Two greased gears in a servo turn freely, one above the other, on a fixed pin. Please design the pin.

Measure z from the floor that it stands on. Its lower bush fills z = 0 to 2.6 and its upper bush 14.7 to 17.3, where a wall closes the hole. The small gear runs at z = 2.7 to 6.4 and up to 4,200 rpm; the large one at 6.5 to 14.6 and up to 260 rpm. All bores will be reamed to suit your diameter, but the small gear is only 3.48 mm across its roots and needs at least 0.4 mm of wall.

The large gear pushes sideways with 240 N in lasting work and 800 N at stall, spread along its length. The pin is pushed in by hand from above after the small gear is in place. 30,000 a year.

Bending sets the diameter. With the bush mouths 12.1 mm apart, 800 N spread over 8.1 mm bends the pin with about 1,450 N mm. At 2.49 mm that makes 960 MPa, and 290 MPa in lasting work. A 2 mm pin would reach about 1,850 MPa, close to the yield of hardened bearing steel. A 3 mm pin would leave the small gear 0.24 mm of wall.

So it is nominally 2.5 mm, in 100Cr6 hardened to 60 HRC, which also gives the gears a hard track. It is cropped from wire and pointed in one blow, then hardened and ground centreless to 2.49 mm. A plain cylinder suits that, with no shoulder to grind up to.

The length is 17.2 mm, which leaves 0.1 mm under the closed end. 0.3 mm chamfers at both ends lead it into the bushes.

The model, in build123d:

```python
"""Centre pin."""

from build123d import *

CASE_H = 40
LEAD_IN = 0.3
PIN_D = 2.5
RUNNING_PLAY = 0.01
BUSH_L, BUSH_PROUD = 2.6, 0.3
BEARING_W = 3.5
DECK_LOW = 21.5
UPPER_BEARING_Z = CASE_H - BEARING_W
END_PLAY = 0.1
UPPER_BUSH_Z = UPPER_BEARING_Z - BUSH_PROUD
CENTRE_PIN_L = UPPER_BUSH_Z + BUSH_L - END_PLAY - DECK_LOW
UP = (Align.CENTER, Align.CENTER, Align.MIN)

with BuildPart() as pin:
    Cylinder((PIN_D - RUNNING_PLAY) / 2, CENTRE_PIN_L, align=UP)
    chamfer(pin.edges().filter_by(GeomType.CIRCLE), LEAD_IN)

result = pin.part
```
